Design the propeller for the starboard thruster of a small survey boat. Going ahead, it turns clockwise seen from astern; it also has to reverse.

All distances are aft from the nozzle's mouth. The motor's rotor is a 36 mm drum from 4 to 30, with two M3 threads in its rear face, 10 mm either side of the axis. The nozzle is 78 mm in bore from 14 to 34. A fixed 42 mm hub ends at 2 in front, and a 42 mm tail cone begins at 36.

The motor gives 0.5 N m at 3,400 rpm and 0.8 N m at peak. Expect about 50 N of thrust, in fresh or brackish water with silt and weed. The boat surveys at 1.5 m/s. Sixty a year.

Clockwise from astern means a right-hand screw. The propeller is a sleeve over the rotor: a 36.3 mm bore, and a 42 mm outside that carries on the line of the hub and tail cone. A 3 mm end wall rests on the rotor's rear face, so thrust ahead passes straight into it. Two screws carry the torque, 0.8 / (2 x 0.01) = 40 N each at peak, and hold the sleeve when it reverses.

Three blades end at 76 mm, which leaves 1 mm in the nozzle. They are centred at 21, inside the parallel throat. The pitch of 70 mm sets them at 28 degrees at the hub and 16 at the tip. With a third of the thrust 10 mm out from the root, a section of 25 x 3.2 mm sees about 7 MPa.

Sintered PA12 builds the twisted blades and hub in one piece without a mould, which sixty a year wouldn't repay.

The part in FreeCAD (millimetres):

```python
"""Starboard propeller."""

import math

import FreeCAD as App
import Part
from FreeCAD import Vector

HUB_R = 21
ROTOR_R = 18
ROTOR_Z = (4, 30)
PROP_END = 33
PROP_SCREW_R = 10
PROP_R, PROP_PITCH, BLADE_Z, BLADES = 38, 70, 21, [(15, 20, 3.6), (21, 25, 3.2), (27, 30, 2.7), (33, 31, 2.2), (39, 24, 1.8)]  # radius, chord, thickness
CLEAR = {2: 2.4, 3: 3.4, 4: 4.5, 5: 5.5, 6: 6.6}


def rod(d, z0, z1, x=0):
    return Part.makeCylinder(d / 2, abs(z1 - z0), Vector(x, 0, min(z0, z1)))


SIDES = (-1, 1)  # of the axis, for the two screws
hand = 1

sections = []
for radius, chord, thick in BLADES:
    angle = hand * math.atan(PROP_PITCH / (2 * math.pi * radius))
    center = Vector(radius, 0, BLADE_Z)
    major = center + Vector(0, math.cos(angle), math.sin(angle)) * (chord / 2)
    minor = center + Vector(0, -math.sin(angle), math.cos(angle)) * (thick / 2)
    sections.append(Part.Wire([Part.Ellipse(major, minor, center).toShape()]))
blade = Part.makeLoft(sections, True, False, False, 8)
# half a turn keeps the cylinder's seam off the blade tip
tip = rod(2 * PROP_R, 0, PROP_END).rotated(Vector(0, 0, 0), Vector(0, 0, 1), 180)
blade = blade.common(tip)

prop = rod(2 * HUB_R, ROTOR_Z[0], PROP_END)
prop = prop.fuse([blade.rotated(Vector(0, 0, 0), Vector(0, 0, 1), 30 + i * 120) for i in range(3)])
prop = prop.cut(rod(2 * ROTOR_R + 0.3, 0, ROTOR_Z[1]))
for s in SIDES:
    prop = prop.cut(rod(CLEAR[3], ROTOR_Z[1], PROP_END, s * PROP_SCREW_R))

result = prop
Part.show(result)
```
